Please design the top of a load port's table. Distances are forward from the tool wall and sideways from the centre line. A 12 mm thick port plate stands between that wall and the table.

The table's side walls are 15 mm thick with outer faces at ±185 mm; they run forward to 453 mm and end 3 mm below the finished surface. A nose of 1.5 mm sheet, which ends 3.2 mm below the surface, closes the front: flat at 493 mm out to ±87, then slanting to ±185 at 463. Four M4 standoffs end 10 mm below the surface, at ±158 mm, 215 and 400 mm forward.

A sliding dock plate, 250 mm wide, passes 2 mm above; its front edge is straight out to ±72 mm, then slants back 18 mm to the sides. At its two ends of travel it covers 23 to 351 mm and 93 to 421 mm. The posts under it sweep ±103 mm, from 108 to 324 mm, and one at 19 mm left reaches 345. A button plate, 92 x 38 x 3 mm, sits flush at 118 mm right, 440 forward, above a 73 x 31 mm passage. Two M3 countersunk screws hold the button plate, 41 mm to each side of its middle.

People lean on the front edge with 500 N. 300 a year.

The top is milled from 10 mm 6061-T6 plate and anodised. A 3 mm rim rests on the side walls, and below it a 7 mm spigot drops between them with 0.2 mm on each side. The walls thus place the top, and the four standoffs pull it down from below, so no screw shows on the surface for them.

The opening for the moving posts must stay covered at both ends of the travel. The dock plate always hides 93 to 351 mm, so the opening runs from 100 to 347 mm. It is 224 mm wide, with slanted front corners.

Pockets 7 mm deep lighten the underside and leave a 3 mm skin. They stop 38 mm short of the straight part of the front edge, where people lean, and leave full thickness round the standoffs' threads. A 1 mm chamfer takes the sharpness off the outer edge. The back stops 0.5 mm clear of the port plate.

CAD program (CadQuery, mm):

```python
"""Table top."""

import math
import cadquery as cq


def both(size, about=0):
    return (about - size, about + size)


def grid(us, vs):
    return [(u, v) for u in us for v in vs]


PITCH = {4: 0.7}
POCKET_R, POCKET_DEPTH = 9, 7
PLATE_T = 12
TABLE_W = 370
TABLE_Y, FACET_X, CORNER_Y, CORNER_R = -493, 87, -463, 10
TOP_T = 10
SIDE_T = 15
SIDE_LIP = 2
TOP_RIM = 3
SWITCH_AT, SWITCH_PLATE, SWITCH_PLATE_T, SWITCH_PLATE_R = (118, -440), (92, 38), 3, 5
SWITCH_SCREWS = grid(both(41), [0])
SWITCH_PLAY, SWITCH_WAY = 0.3, (73, 31)  # the buttons lift out with their plate
TOP_POSTS = grid(both(158), [-215, -400])
TOP_POCKETS = [(both(160), (-90, -22)), ((-145, 62), (-455, -357)), *[(both(16, x), (-347, -100)) for x in both(135)]]
TOP_OPENING = [(60, -347), (112, -328), (112, -100)]  # the dock plate covers it over its whole stroke
TOP_OPENING_R = 8


def mirrored(half):
    """A list of corners from its right half."""
    return [(-x, y) for x, y in reversed(half)] + half


def block(xs, ys, zs):
    return cq.Workplane("XY", origin=(xs[0], ys[0], zs[0])).box(
        xs[1] - xs[0], ys[1] - ys[0], zs[1] - zs[0], centered=False
    )


def tapped(body, points, d, depth):
    """Blind threads from below; the core hole runs two pitches deeper."""
    bottom = cq.Workplane("XY", origin=(0, 0, -TOP_T)).pushPoints(points)
    thread = bottom.circle(d / 2).extrude(depth)
    core = bottom.circle(round(d - PITCH[d], 1) / 2).extrude(depth + 2 * PITCH[d], combine=False)
    return body.cut(thread).cut(core)


part = (
    cq.Workplane("XY")
    .polyline(mirrored([(FACET_X, TABLE_Y), (TABLE_W / 2, CORNER_Y), (TABLE_W / 2, -PLATE_T)]))
    .close()
    .extrude(-TOP_RIM)
    .edges("|Z")
    .edges(">>Y[1]")
    .fillet(CORNER_R)
    .faces(">Z")
    .edges("not >Y")
    .chamfer(1)
)

# spigot between the sides
slant = math.atan2(CORNER_Y - TABLE_Y, TABLE_W / 2 - FACET_X)
facet_x, facet_y = FACET_X - SIDE_LIP * math.tan(slant / 2), TABLE_Y + SIDE_LIP
spigot_x = (TABLE_W - 2 * SIDE_T - 0.4) / 2
spigot = (
    cq.Workplane("XY")
    .polyline(
        mirrored(
            [
                (facet_x, facet_y),
                (spigot_x, facet_y + (spigot_x - facet_x) * math.tan(slant)),
                (spigot_x, -PLATE_T),
            ]
        )
    )
    .close()
    .extrude(-TOP_T)
)
part = part.union(spigot)

opening = (
    cq.Workplane("XY")
    .polyline(mirrored(TOP_OPENING))
    .close()
    .extrude(-TOP_T)
    .edges("|Z")
    .fillet(TOP_OPENING_R)
)
part = part.cut(opening)
part = part.cut(block(both(TABLE_W / 2), (-PLATE_T - 0.5, 0), (-TOP_T, 0)))  # 0.5 clear of the port plate

for xs, ys in TOP_POCKETS:
    part = part.cut(block(xs, ys, (-TOP_T, -TOP_T + POCKET_DEPTH)).edges("|Z").fillet(POCKET_R))

switch = cq.Workplane("XY", origin=(*SWITCH_AT, 0))
switch_seat = (
    switch.rect(SWITCH_PLATE[0] + 2 * SWITCH_PLAY, SWITCH_PLATE[1] + 2 * SWITCH_PLAY)
    .extrude(-SWITCH_PLATE_T)
    .edges("|Z")
    .fillet(SWITCH_PLATE_R + SWITCH_PLAY)
)
switch_way = switch.slot2D(*SWITCH_WAY).extrude(-TOP_T, combine=False)
switch_holes = switch.pushPoints(SWITCH_SCREWS).circle(3 / 2).extrude(-TOP_T, combine=False)
part = part.cut(switch_seat).cut(switch_way).cut(switch_holes)

part = tapped(part, TOP_POSTS, 4, 6)

result = part
```
